Two small circuit boards and a lens make up the camera of an indoor quadcopter. The case protects them and ties them to the craft. Datum: lens axis at the sensor board's front face; x to the craft's left, y up, depth rearward, millimetres.
- Sensor board: 17.4 x 12.3, depth 0 to 0.8. In front of it stands a lens holder, 9.6 square and 3.9 high.
- Transmitter board: 18.5 x 13.5, depth 3.3 to 4.1, soldered to the first by pins at x ±7.6.
- From its top edge rise an antenna stalk, 5 wide at x -2.5, and a button tab from x 3.5 to 9.25, up to y 8.
- The boards go in as one unit, and the lens is screwed in afterwards from the front.
- The lens must have no play.
- The underside is stuck to a seat between cheeks 21.3 apart.
- The unit weighs 4.5 g and falls 1 m.
- 30,000 a year, assembled without screws.

I make a single ABS shell, open at the back, 21 x 16 x 9 mm with 1.1 mm walls, injection moulded. It slides over the boards from the front and snaps behind the transmitter board.

Four inner ribs stop that board and guide the smaller one. Two catches, each between a pair of slots, reach 0.3 mm over its side edges. With about 3.9 mm of arm, snapping strains the plastic by 1.5 x 1.1 x 0.3 / 3.9² = 3.25 percent, acceptable for a joint that is closed once.

Play would move the lens, so a 45 degree wedge at each barb's root presses the board forward, and six ribs pinch its edges by 0.08 mm.

The front opening is 10.2 mm square, 0.3 mm clear of the holder, with a notch above it. Notches in the top wall let the stalk and the button tab out. The catches' grooves run out through the bottom wall, so mould blades can form the undercuts from there.

The part in CadQuery (millimetres):

```python
"""Camera case. Origin on the lens axis at the case's front face, 4.2 ahead of the sensor board's front face; x to the craft's left, y up, z forward."""

from math import radians, tan
import cadquery as cq

DRAFT = 0.6
LEAN = tan(radians(DRAFT))
SHUT_LEAN = tan(radians(3))  # edges of windows and slots, where the mould's halves shut on each other
PCB_T = 0.8
CASE_W, CASE_H, CASE_D, CASE_R, CASE_EDGE = 21, 16, 9, 0.4, 0.3
CASE_WALL, FRONT_T = 1.1, 1.2
OPENING, NOTCH_X, NOTCH_D = 10.2, (-6.5, 0.8), 1.6
SLOT_Z, SLOT_W, SLOT_Y = 2.7, 1, 4.5  # the slots widen from SLOT_W toward the rim
BARB, BARB_LEAD, CATCH_W, CATCH_PLAY, CATCH_PRELOAD = 0.45, 0.55, 2.4, 0.1, 0.06  # a wedge takes up the play, and holds each catch bent by CATCH_PRELOAD
CRUSH, CRUSH_R, CRUSH_X, CRUSH_Y = 0.08, 0.5, 1.7, 5.2  # ribs that pinch the transmitter board's edges
VTX_W = 18.5
VTX_H = 13.5
SENSOR_Y = 4.2
BOARD_GAP = 2.5
LEDGE = 0.55
VTX_Y = SENSOR_Y + PCB_T + BOARD_GAP
HEADER_X = 7.6
STALK_X = -2.5
STALK_W = 5
BUTTON_TAB_X = 3.5


def case_block(inset, z0, z1):
    """Sections of the case's outside, less inset, at two depths behind its front face."""
    sections = []
    for z in (z0, z1):
        shrink = 2 * (inset + LEAN * (CASE_D + z))
        section = cq.Sketch().rect(CASE_W - shrink, CASE_H - shrink).vertices().fillet(CASE_R)
        sections.append(section.moved(cq.Location(cq.Vector(0, 0, z))))
    return cq.Workplane("XY").placeSketch(*sections).loft(ruled=True).faces(">Z").edges().fillet(CASE_EDGE)


def case_notches():
    """What is cut out of the rear rim: two slots beside each catch, a way for the stalk and one for the button."""
    # the catches' grooves open to the rim in the bottom wall
    notches = (
        cq.Workplane("XY", origin=(0, -CASE_H / 2, -VTX_Y - PCB_T))
        .pushPoints([(s * (CASE_W / 2 - CASE_WALL - 0.55), 0) for s in (-1, 1)])
        .rect(1.1, 4 * CASE_WALL)
        .extrude(-3)
    )
    rim = SLOT_W / 2 + SHUT_LEAN * (CASE_D + 1 - SLOT_Y)
    for y in (-SLOT_Z, SLOT_Z):
        slot = [(y + rim, -CASE_D - 1), (y + SLOT_W / 2, -SLOT_Y), (y - SLOT_W / 2, -SLOT_Y), (y - rim, -CASE_D - 1)]
        notches = notches.union(
            cq.Workplane("YZ", origin=(-CASE_W, 0, 0))
            .polyline(slot).close()
            .extrude(2 * CASE_W)
            .faces(">Z").edges("|X").fillet(0.3)
        )
    for x0, x1 in ((STALK_X - STALK_W / 2 - 0.4, STALK_X + STALK_W / 2 + 0.4), (BUTTON_TAB_X - 0.4, CASE_W / 2 - CASE_WALL)):
        way = [(x0, -VTX_Y), (x1, -VTX_Y), (x1 + 3 * SHUT_LEAN, -VTX_Y - 3), (x0 - 3 * SHUT_LEAN, -VTX_Y - 3)]
        notches = notches.union(
            cq.Workplane("XZ", origin=(0, CASE_H / 2 + 2 * CASE_WALL, 0)).polyline(way).close().extrude(4 * CASE_WALL)
        )
    return notches


def case_front_notch():
    return (
        cq.Workplane("XY")
        .box(NOTCH_X[1] - NOTCH_X[0], CASE_H / 2, NOTCH_D, centered=False)
        .translate((NOTCH_X[0], OPENING / 2 - 0.8, -NOTCH_D))
    )


def catch_groove(length):
    """Takes a catch's rib away from before the arm's root to its barb, and runs out through the bottom wall.
    The barb's face is a square ledge, with a 45 degree wedge at its root that presses the board forward."""
    wall, front, back, touch = CASE_W / 2 - CASE_WALL, 0.5 - SLOT_Y, -VTX_Y - PCB_T, VTX_W / 2 - CATCH_PRELOAD
    wedge = [(touch - CATCH_PLAY, back - CATCH_PLAY), (wall, back + wall - touch)]

    def section(grow):
        return [*wedge, (wall, front + grow), (wall - 1.1 - grow, front + grow), (wall - 1.1 - grow, back - CATCH_PLAY)]

    return (
        cq.Workplane("XZ", origin=(0, CATCH_W / 2, 0))
        .polyline(section(0)).close()
        .workplane(offset=length)
        .polyline(section(LEAN * length)).close()
        .loft(ruled=True)
    )


def crush_rib():
    """A round rib that is half sunk in the wall, with a lead-in at the rim."""
    back = VTX_Y + PCB_T
    profile = [(0, -CASE_D), (CRUSH_R - 0.3, -CASE_D), (CRUSH_R, -back), (CRUSH_R + LEAN * (back - FRONT_T / 2), -FRONT_T / 2), (0, -FRONT_T / 2)]
    return cq.Workplane("XZ").polyline(profile).close().revolve(360, (0, 0, 0), (0, 1, 0))


outside, room = case_block(0, -CASE_D, 0), case_block(CASE_WALL, -CASE_D, -FRONT_T)
notches, front_notch, groove = case_notches(), case_front_notch(), catch_groove(CASE_H)
inner_x, inner_y = CASE_W / 2 - CASE_WALL, CASE_H / 2 - CASE_WALL
pinch, rib_x, rib_y = crush_rib(), VTX_W / 2 - CRUSH + CRUSH_R, VTX_H / 2 - CRUSH + CRUSH_R
part = outside.cut(room)

# four ribs guide the sensor board and stop the transmitter board
guide_l = VTX_Y - FRONT_T / 2
guide = (
    cq.Workplane("XY", origin=(0, 0, -VTX_Y))
    .rect(0.7, LEDGE + 0.3)
    .workplane(offset=guide_l)
    .rect(0.7 + 2 * LEAN * guide_l, LEDGE + 0.3 + 2 * LEAN * guide_l)
    .loft(ruled=True)
)
guide_y = inner_y - LEDGE / 2 + 0.15
for x in (-HEADER_X, HEADER_X):
    for y in (-guide_y, guide_y):
        part = part.union(guide.translate((x, y, 0)))

# six crush ribs take the play from round that board
for x, y in ((-HEADER_X, -rib_y), (HEADER_X, -rib_y), (-HEADER_X, rib_y), (CRUSH_X, rib_y), (-rib_x, CRUSH_Y), (rib_x, CRUSH_Y)):
    part = part.union(pinch.translate((x, y, 0)))

# each catch has a barb with a lead-in, which snaps behind the transmitter board
crest = inner_x - BARB
rib = [(inner_x + 0.2, -FRONT_T / 2), (crest - 0.08, -FRONT_T / 2), (crest, BARB_LEAD - CASE_D), (inner_x - 0.02, -CASE_D), (inner_x + 0.2, -CASE_D)]
catch = cq.Workplane("XZ", origin=(0, CATCH_W / 2, 0)).polyline(rib).close().extrude(CATCH_W)
part = part.union(catch).union(catch.mirror("YZ"))
part = part.cut(groove).cut(groove.mirror("YZ"))
part = part.cut(notches)

# opening for the lens holder, and the notch over it
opening = cq.Workplane("XY").rect(OPENING, OPENING).extrude(-FRONT_T).edges("|Z").fillet(1.5)
part = part.cut(opening).cut(front_notch)

result = part
```
